Inside the hollow elbow of a picking arm, a 6 mm vacuum hose and two cables (4.5 and 3 mm) run down the joint's upright axis. They need a still passage through parts that spin. The same piece must stop the inner half of a rotary joint below from turning. Heights count from the reducer's seat, up positive.

- Top: a fixed plate from 54 to 57 mm, with a 13.2 mm hole. From 57.2 mm up, a rubber mouth of 11.5 mm guides the leads.
- Middle: a shaft with a 14 mm bore, from -20 to 48.5 mm, at up to 3200 rpm. Below it, from -25 to -20.5 mm, the forearm turns with a 15 mm bore.
- Foot: the rotary joint's socket, 13.05 mm bore, floor at -31 mm, rim at -25.5 mm. A radial dog of 2.95 mm diameter is centred at -28.5 mm and reaches in to a radius of 5.8 mm.
- Load: only the drag of the rotary joint.
- Quantity: 100 a year.

The socket and the spinning bore leave little choice outside: 13 mm diameter fits the first and clears the second by 0.5 mm all round. Inside, hose and larger cable side by side take 10.5 mm, and the third lead lies next to them, so I want a 12 mm bore.

That leaves a 0.5 mm wall, which stainless 304 tube offers as stock. Such tube may be 0.1 mm over size, and the socket allows only 0.05 mm, so the order must limit the outside to 13.00 mm at most. A plastic tube with a 1 mm wall would have an 11 mm bore, and its rim would stand inside the 11.5 mm rubber mouth, where the leads would rub on it.

The tube is sawn to 87.5 mm, from -30.5 mm to the top of the plate at 57 mm. That leaves 0.5 mm of room both over the socket's floor and between the dog and the notch's end. A tube of 88 mm would stand on the floor at -31 mm and clear the dog by only 0.025 mm, so one sawn 0.1 mm too long would press on the rotary joint's bearings. The tube is glued into the plate and only slides into the socket, so the rotary joint can be pulled off downward.

One notch is milled in the foot, 3 mm wide and 4 mm deep with a round end. It drops over the dog with 0.05 mm of play and holds the rotor against its drag.

The part in FreeCAD (millimetres):

```python
"""Elbow liner."""

import FreeCAD as App
import Part
from FreeCAD import Vector

WAVE_OUT = 19
BARREL_H = 52
READER_T = 2
CORE_WEB = 6
LINER_D = 13
LINER_BORE = 12
SPIDER_T = 3
LINER_NOTCH = (3, 4)
ELBOW_LINER = (-WAVE_OUT - CORE_WEB - 6, BARREL_H + READER_T + SPIDER_T)  # from the socket's floor to the top of the plate
LINER_PLAY = 0.5  # between the socket's floor and the tube's foot

(foot, top), (wide, deep) = ELBOW_LINER, LINER_NOTCH
foot += LINER_PLAY  # the notch rises with it, clear of the dog
tube = Part.makeCylinder(LINER_D / 2, top - foot, Vector(0, 0, foot))
tube = tube.cut(Part.makeCylinder(LINER_BORE / 2, top - foot, Vector(0, 0, foot)))

# it holds the rotary joint's rotor
r = wide / 2
low, shoulder = foot - deep, foot + deep - r
sides = Part.makePolygon([
    Vector(0, r, shoulder),
    Vector(0, r, low),
    Vector(0, -r, low),
    Vector(0, -r, shoulder),
])
arc = Part.Arc(Vector(0, -r, shoulder), Vector(0, 0, foot + deep), Vector(0, r, shoulder))
notch = Part.Face(Part.Wire(sides.Edges + [arc.toShape()])).extrude(Vector(LINER_D, 0, 0))

result = tube.cut(notch)
Part.show(result)
```
